Please design the piece that sets a butterfly valve's two end positions, 90° apart. It rides on the pinion and meets two adjustable screws.

Origin: on the pinion's axis, at the ledge that carries the piece; z up.

- Pinion: 17.5 mm square, corners cut at 20 mm, up to z = 10.5. Valve shut, its flats lie along x and y.
- Thrust washer: 24 mm outside, 18 mm inside, rests on the piece at z = 11.
- Screws: M8, coming from −x at z = 5.8. Their flat tips, 5.5 mm across, end at x = −6. Shut stop at y = −16, open stop at y = 16.
- Opening turns the pinion anticlockwise, seen from above.
- Room: a round recess of 43 mm.

At 10 bar the open screw takes 3,760 N. The drive is greased inside and must last 500,000 cycles. Quantity: 6,000 a year.

Two flat flanks at right angles do the stopping. Each lies 6 mm off the axis, level with the screw tips, so it meets its tip squarely after a quarter turn. The pressure there is 3,760 N / 24 mm² = 157 MPa.

The sector between the flanks has a radius of 20.5 mm. It reaches across the screw tips and stays 1 mm clear of the recess. The rest is a round hub of 26 mm, which leaves 2.9 mm of steel outside the corners of the square hole and passes the screws with at least 0.7 mm to spare.

The cam has the same outline along its whole 11 mm height, so it can be pressed from powder and sintered, with the square hole formed in the same stroke. It is then hardened, because each flank is struck 500,000 times. The hole is 0.14 mm wider than the pinion's square, so the hardened cam slips on without further machining.

The part in FreeCAD (millimetres):

```python
"""Stop cam."""

import math

import FreeCAD as App
import Part
from FreeCAD import Vector

SLIP = 0.14
WAIST_D = 20
CAM_Z, CAM_TOP, CAM_HUB, CAM_R, CAM_FACE = 25.2, 36.2, 26, 20.5, 6
CAM_SQUARE = 17.5


def squared(flats, corners, height):
    """A square whose corners are cut by a circle."""
    square = Part.makeBox(flats, flats, height, Vector(-flats / 2, -flats / 2, 0))
    return square.common(Part.makeCylinder(corners / 2, height))


def cam_body(height):
    """One flank meets the shut stop, the other, a quarter turn on, the open stop."""
    hub_r = CAM_HUB / 2
    inner = math.sqrt(hub_r**2 - CAM_FACE**2)
    outer = math.sqrt(CAM_R**2 - CAM_FACE**2)
    diagonal = math.sqrt(0.5)

    shut_in = Vector(-CAM_FACE, -inner, 0)
    shut_out = Vector(-CAM_FACE, -outer, 0)
    open_out = Vector(outer, CAM_FACE, 0)
    open_in = Vector(inner, CAM_FACE, 0)
    rim_mid = Vector(CAM_R * diagonal, -CAM_R * diagonal, 0)
    hub_mid = Vector(-hub_r * diagonal, hub_r * diagonal, 0)

    wire = Part.Wire([
        Part.LineSegment(shut_in, shut_out).toShape(),
        Part.Arc(shut_out, rim_mid, open_out).toShape(),
        Part.LineSegment(open_out, open_in).toShape(),
        Part.Arc(open_in, hub_mid, shut_in).toShape(),
    ])
    body = Part.Face(wire).extrude(Vector(0, 0, height))

    # the upright edges at both ends of each flank
    upright = [e for e in body.Edges if abs(e.CenterOfMass.z - height / 2) < 1e-6]
    return body.makeFillet(0.5, upright)


height = CAM_TOP - CAM_Z
cam = cam_body(height).cut(squared(CAM_SQUARE + SLIP, WAIST_D + 0.2, height))

result = cam
Part.show(result)
```
